This plate ties two wheel axles and their gearmotors into one side of a snow rover's tube frame. Two a year; the second is the same part turned half round.

Datum: midway between the axles, on their line; x runs along the rover, z up.
- Axle housings at x ±298: pilot 75, six M6 on a 95 circle.
- Gearmotor brackets, centred 129 from each axle at 110 degrees from +x: four M8 studs, ±20 along that line and ±66 across.
- Jack blocks, 16 x 19, centred 18 toward +x from each axle and 81 above it.
- Brake resistor, 160 x 50, on two M4 screws at x 28 and 202, z 190; it sheds heat into the plate.
- Rails run from x -475 to 475, at z -82 to -56 and 237 to 262. Posts stand at x -208 and 388.

Each wheel can put 109 N·m of tilt on its housing, and each chain pulls 1,760 N between axle and motor. The axles must line up with those opposite. Keep it light. Outdoors, -40 °C.

One plate holds axle and motor, so the 1,760 N of chain pull closes inside it and doesn't rack the frame. I use 4.76 mm 6061-T6, which welds to the rails and takes about six turns of M4 thread for the resistor.

The tilt of 109 N·m puts 109,000 / (3 x 47.5) = 765 N on the worst housing screw, easy for M6. At 835 x 326 mm the plate laps both rails by 15 mm or more, except where its lower edge is cut away, and reaches both posts.

The blank and its windows are laser-cut; stud and resistor holes are drilled in a jig. Two 6.6 mm holes pin the plate for welding. Pilots and housing holes wait until the frame is welded, and are then cut in one set-up, because weld shrinkage would spoil their line.

Metal goes where no load runs: a large notch between the axles, one lower corner, and three windows under the top edge. The area behind the resistor stays whole to spread its heat.

The model, in FreeCAD:

```python
"""Drive plate, drawn flat: x runs along the rover, y is up and z is the thickness. The origin is on the ground, 250 below the brief's datum.
Pilots and housing holes are cut in the welded keel frame, in line with those of the other plate."""

import FreeCAD as App
import Part
from FreeCAD import Vector
from math import cos, radians, sin

SKIN = 1.21
DRIVE_T = 4.76
CLEAR = {3: 3.4, 4: 4.5, 5: 5.5, 6: 6.6, 8: 9, 10: 11}
SHOULDER = 511
BELLY = 167
WHEEL_R = 250
WHEELBASE = 596
AXLE_Z = WHEEL_R
PILOT_D = 75
HOUSING_BOLTS = 6
HOUSING_CIRCLE = 95
CENTRES = 129
CHAIN_ANGLE = 110
BRACKET_STUD = 8
BRACKET_STUDS = [(a, b) for a in (-20, 20) for b in (-66, 66)]
FLOOR_Z, DECK_Z = BELLY + SKIN, SHOULDER + SKIN
DRIVE_PLATE_Y, DRIVE_PLATE_Z = (-430, 405), (FLOOR_Z + 8, DECK_Z - 10)
DRIVE_WINDOWS = [(-188, 160, 150, 385), (130, 238, 150, 295), (-450, -362, 150, 295), (-188, -30, 400, 476), (-400, -228, 445, 476), (225, 365, 445, 476)]
JIG_HOLES = [(end * WHEELBASE / 2 + 45, AXLE_Z + 80) for end in (-1, 1)]  # pin the plates in the welding jig, and hold the frame on the mill
RESISTOR_AT = (115, 440)
UNITS = {
    "Brake resistor": ((160, 50, 18), [(-87, 0), (87, 0)], {"lead": (-65, 0)}),
}


def polar(r, angle):
    return r * cos(radians(angle)), r * sin(radians(angle))


def circle_of(count, d, start=0):
    return [polar(d / 2, start + 360 * k / count) for k in range(count)]


CHAIN_LINE = App.Placement(Vector(0, 0, 0), App.Rotation(Vector(0, 0, 1), CHAIN_ANGLE))
TO_MOTOR = CHAIN_LINE * App.Placement(Vector(CENTRES, 0, 0), App.Rotation())
HOUSING_HOLES = circle_of(HOUSING_BOLTS, HOUSING_CIRCLE)


def pierce(sheet, places, d, reach=10):
    """Through holes in the sheet that lies at the plane."""
    return sheet.cut([Part.makeCylinder(d / 2, 2 * reach, Vector(x, y, -reach)) for x, y in places])


def block(x0, x1, y0, y1, height, r):
    box = Part.makeBox(x1 - x0, y1 - y0, height, Vector(x0, y0, 0))
    return box.makeFillet(r, [e for e in box.Edges if e.BoundBox.ZLength > height / 2])


def drive_plate_holes():
    """Axle centres, housing holes, bracket studs and resistor screws as (along the rover, up from the ground)."""
    axles = [(end * WHEELBASE / 2, AXLE_Z) for end in (-1, 1)]
    studs = [Vector(y, z, 0) + TO_MOTOR.multVec(Vector(a, b, 0)) for y, z in axles for a, b in BRACKET_STUDS]
    screws = [(RESISTOR_AT[0] + x, RESISTOR_AT[1] + y) for x, y in UNITS["Brake resistor"][1]]
    return axles, [(y + a, z + b) for y, z in axles for a, b in HOUSING_HOLES], [(p.x, p.y) for p in studs], screws


axles, bolts, studs, screws = drive_plate_holes()
(front, back), (low, high) = DRIVE_PLATE_Y, DRIVE_PLATE_Z
part = block(front, back, low, high, DRIVE_T, r=6)
for y0, y1, z0, z1 in DRIVE_WINDOWS:
    part = part.cut(block(y0, y1, z0, z1, DRIVE_T, r=12))
for places, d in ((axles, PILOT_D), (bolts + JIG_HOLES, CLEAR[6]), (studs, BRACKET_STUD), (screws, 4)):
    part = pierce(part, places, d)

result = part.removeSplitter()
Part.show(result)
```
